We need the blind end of an air cylinder, 3,000 a year. Datum: outer face's centre, Z toward the barrel, Y toward the ports.

The barrel begins at Z 11 with a 25 mm bore, whose 30° cone (26.6 wide, 1.4 deep) presses on a 24 x 1 O-ring. The profile is 40 mm square, 39.6 over faces, R7 corners, with switch paths 7.4 wide and 5 deep, 3.7 anticlockwise about Z from each face's middle. M4 screws with 7 mm heads sit at (-16, 5.3) and (16, -5.3); customers' M5 screws at (±13, ±13), or instead M4 bolts right through the cylinder, whose heads, 7 mm across and 4 high, must sink into this end. A customer's flange centres in a 12 mm recess, 2.5 deep.

A bumper, 19.5 across with 22.7 mm snap lugs 1 thick, has its back at Z 11.5. The piston's screw head, 8.5 mm across, comes through it to Z 8.2 at rest and 7.2 on impact. One M5 port opens on top. Pressure reaches 15 bar, and the bumper passes on 1.8 kN.

Everything in the middle competes for 11 mm of thickness. The flange recess takes 2.5 mm from outside. From inside, an 11 mm pocket reaches down to Z 6.5, which leaves the screw head 0.7 mm at full impact. Between them a 4 mm web remains to hold the pressure.

The port is 6.5 mm from the outer face. Its 8 mm spot face then ends at 10.5 mm, just short of the chamfered joint edge at 10.7. Two 2 mm drillings lead the air to an arc beside the bumper.

The piece is a slice of 6063-T6 profile, since the outline and switch paths are constant along it. The spigot, O-ring recess and bumper seat are turned together; the recess, pockets and threads are milled. The spigot is 24.95 mm wide and 2.5 mm long, so 0.9 mm of it still centres in the bore past the cone. A 22.8 mm undercut at the seat's floor holds the bumper's lugs.

As drawn, the piece fails the M4 through bolts. The cover screws' pockets also take the bolt heads at (-13, 13) and (13, -13), but at (13, 13) and (-13, -13) the hole is only 5.6 mm wide down to Z 4.5, so a 7 mm head stays outside. The program's `Hole` cuts toward -Z, and from Z 0 it misses the piece. These two counterbores, 8 mm wide and 4.5 deep, must start at Z 4.5 instead, to come out at the outer face.

The model, in CadQuery:

```python
"""Rear cover."""

from math import atan2, cos, degrees, hypot, radians, sin, tan
import cadquery as cq

BORE = 25
REAR_T = 11
LEAD = 0.3                      # lead-in chamfers
EDGE = 0.2                      # broken edges
DRILL_POINT = 140               # degrees
SQUARE = 40                     # over the round corners
FLATS = 39.6                    # over the four faces
MOUNT_PITCH = 26                # ISO 21287, 25 bore
CORNER_R = (SQUARE - MOUNT_PITCH) / 2
FLUTE_AT = 12.5                 # a fine flute parts each corner from the face
FLUTE_R, FLUTE_DEPTH = 0.7, 0.15
SLOT_AT = -3.7
SLOT_DEPTH = 5
SLOT_W = 7.4                    # plain through the covers, so that a switch slides in from the end
SLOT_R = 0.4
MOUNT_THREAD = 5
MOUNT_CBORE_D, CBORE_DEPTH = 8, 4.5
MOUNT_HOLES = [(sx * MOUNT_PITCH / 2, sy * MOUNT_PITCH / 2) for sx, sy in ((-1, 1), (1, -1), (1, 1), (-1, -1))]
CENTRING_D, CENTRING_DEPTH = 12, 2.5    # H11 recess for the spigot of a rear flange or clevis
SCREW_X, SCREW_Y = -16, 5.3
SCREW_HOLES = [(SCREW_X, SCREW_Y), (-SCREW_X, -SCREW_Y)]
SCREW_CLEAR = 4.5
SCREW_BREAK = 0.1               # clears the radius under the head and leaves it its bearing face
WINDOW_W = 8.6                  # where a screw's pocket breaks out through the side
SEAM = 0.3                      # chamfer that marks the joint between cover and barrel
PORT_X = 5
REAR_PORT_AT = 6.5
PORT_THREAD = 5
PORT_SPOT_D, PORT_SPOT_DEPTH = 8, 0.3
PORT_THREAD_L, PORT_DEPTH = 6, 7.6
M5_PITCH = 0.8
AIR_D, AIR_Y = 2, 8.5           # drillings from the port to the bore
AIR_PAST = 0.5                  # each runs so far past the other's axis
AIR_R, AIR_ANGLE = hypot(PORT_X, AIR_Y), degrees(atan2(AIR_Y, PORT_X))
AIR_ARC, AIR_SLOT_DEPTH = 36, 1.5       # the drilling opens into an arc that no lug of the bumper can cover
SPIGOT_D, SPIGOT_L = BORE - 0.05, 2.5   # centres in the bore beyond the cone
GLAND_D, GLAND_W = 24.4, 1.3    # recess at the spigot's root
BUMPER_SEAT_D = 22
BUMPER_SEAT_DEPTH = 2
UNDERCUT_D, UNDERCUT_W = 22.8, 1.1
HEAD_ROOM_D, HEAD_ROOM_DEPTH = 11, 7            # for the piston screw in the rear cover


def blank(t):
    """A length of the section: round corners, fluted faces and four slots."""
    flutes = [(sx * FLUTE_AT, FLATS / 2 - FLUTE_DEPTH + FLUTE_R) for sx in (-1, 1)]
    slot = (
        cq.Workplane("XY")
        .box(SLOT_W, 2 * SLOT_DEPTH, t, centered=(True, False, False))
        .edges("|Z").fillet(SLOT_R)
        .translate((SLOT_AT, FLATS / 2 - SLOT_DEPTH, 0))
    )
    side = (
        cq.Workplane("XY")
        .center(0, SQUARE / 2)
        .rect(2 * FLUTE_AT, SQUARE - FLATS)
        .extrude(t)
        .union(cq.Workplane("XY").pushPoints(flutes).circle(FLUTE_R).extrude(t))
        .union(slot)
    )
    body = (
        cq.Workplane("XY")
        .box(SQUARE, SQUARE, t, centered=(True, True, False))
        .edges("|Z").fillet(CORNER_R)
    )
    for i in range(4):
        body = body.cut(side.rotate((0, 0, 0), (0, 0, 1), 90 * i))
    return body


def screw_pocket():
    """A counterbore runs on round the cover screw and out through the side."""
    x, y = MOUNT_HOLES[0]
    r = MOUNT_CBORE_D / 2
    low, high = SCREW_Y - WINDOW_W / 2, SCREW_Y + WINDOW_W / 2
    return (
        cq.Workplane("XY")
        .moveTo(x - 2 * CORNER_R, low)
        .lineTo(x, low)
        .tangentArcPoint((x + r, low + r), relative=False)
        .lineTo(x + r, y)
        .tangentArcPoint((x - r, y), relative=False)
        .lineTo(x - r, high)
        .lineTo(x - 2 * CORNER_R, high)
        .close()
        .extrude(CBORE_DEPTH)
    )


def turned(points):
    """A round piece from the (diameter, z) corners of its half section, revolved about Z."""
    return (
        cq.Workplane("XZ")
        .polyline([(d / 2, z) for d, z in points])
        .close()
        .revolve(360, (0, 0), (0, 1))
    )


def point_length(d):
    return d / 2 / tan(radians(DRILL_POINT / 2))


def drilling(d, depth, thread=0, thread_l=0):
    """What a drill, and after it a countersink and a tap, take from a face at z = 0."""
    mouth = [(thread + 2 * LEAD, 0), (thread, -LEAD), (thread, -thread_l), (d, -thread_l)] if thread else [(d, 0)]
    return turned([(0, 0), *mouth, (d, -depth), (0, -depth - point_length(d))])


def spigot_corners(t):
    """A cover's spigot, from its root to the floor of the bumper seat, as (diameter, depth below the outer face)."""
    end = t + SPIGOT_L
    floor = end - BUMPER_SEAT_DEPTH
    return [(GLAND_D, t), (GLAND_D, t + GLAND_W), (SPIGOT_D, t + GLAND_W), (SPIGOT_D, end - EDGE), (SPIGOT_D - 2 * EDGE, end),
            (BUMPER_SEAT_D + 2 * LEAD, end), (BUMPER_SEAT_D, end - LEAD), (BUMPER_SEAT_D, floor + UNDERCUT_W),
            (UNDERCUT_D, floor + UNDERCUT_W), (UNDERCUT_D, floor)]


def air_arc():
    """The arc-shaped slot, from z = 0 up."""
    c, s = cos(radians(AIR_ARC / 2)), sin(radians(AIR_ARC / 2))
    r_in, r_out = AIR_R - AIR_D / 2, AIR_R + AIR_D / 2
    return (
        cq.Workplane("XY")
        .moveTo(r_out * c, -r_out * s)
        .threePointArc((r_out, 0), (r_out * c, r_out * s))
        .tangentArcPoint((r_in * c, r_in * s), relative=False)
        .threePointArc((r_in, 0), (r_in * c, -r_in * s))
        .tangentArcPoint((r_out * c, -r_out * s), relative=False)
        .close()
        .extrude(AIR_SLOT_DEPTH)
        .rotate((0, 0, 0), (0, 0, 1), AIR_ANGLE)
    )


# The outer face is at z = 0, and the barrel lies toward +z
floor = REAR_T + SPIGOT_L - BUMPER_SEAT_DEPTH
part = blank(REAR_T).faces(">Z").edges().chamfer(SEAM)

# spigot with O-ring recess and bumper seat
part = part.union(turned([(0, REAR_T), *spigot_corners(REAR_T), (0, floor)]))

# screw pockets, counterbores and holes
pocket = screw_pocket()
part = (
    part.cut(pocket)
    .cut(pocket.rotate((0, 0, 0), (0, 0, 1), 180))
    .cut(cq.Workplane("XY").pushPoints(MOUNT_HOLES[2:]).circle(MOUNT_CBORE_D / 2).extrude(CBORE_DEPTH))
)
seats = cq.Workplane(cq.Plane((0, 0, CBORE_DEPTH), (1, 0, 0), (0, 0, -1)))     # seen from outside, y runs down
for holes, d, lead in ((MOUNT_HOLES, MOUNT_THREAD, LEAD), (SCREW_HOLES, SCREW_CLEAR, SCREW_BREAK)):
    part = (
        part.copyWorkplane(seats)
        .pushPoints([(x, -y) for x, y in holes])
        .cskHole(d, d + 2 * lead, 90, REAR_T)
    )

# port and its two drillings
spot = (
    cq.Workplane("XZ", origin=(PORT_X, FLATS / 2, REAR_PORT_AT))
    .circle(PORT_SPOT_D / 2)
    .extrude(PORT_SPOT_DEPTH)
)
port = (
    drilling(PORT_THREAD - M5_PITCH, PORT_DEPTH, PORT_THREAD, PORT_THREAD_L)
    .rotate((0, 0, 0), (1, 0, 0), -90)
    .translate((PORT_X, FLATS / 2 - PORT_SPOT_DEPTH, REAR_PORT_AT))
)
air_in = (
    drilling(AIR_D, FLATS / 2 - AIR_Y + AIR_PAST)
    .rotate((0, 0, 0), (1, 0, 0), -90)
    .translate((PORT_X, FLATS / 2, REAR_PORT_AT))
)
air_out = drilling(AIR_D, floor - REAR_PORT_AT + AIR_PAST).translate((PORT_X, AIR_Y, floor))
part = part.cut(spot).cut(air_in).cut(port).cut(air_out)

# the arc by which the air leaves, beside the bumper
part = part.cut(air_arc().translate((0, 0, floor - AIR_SLOT_DEPTH)))

part = part.cut(turned([(0, 0), (CENTRING_D + 2 * LEAD, 0), (CENTRING_D, LEAD), (CENTRING_D, CENTRING_DEPTH),
                        (0, CENTRING_DEPTH)]))
part = part.cut(
    cq.Workplane("XY", origin=(0, 0, REAR_T + SPIGOT_L))
    .circle(HEAD_ROOM_D / 2)
    .extrude(-HEAD_ROOM_DEPTH)
)

result = part
```
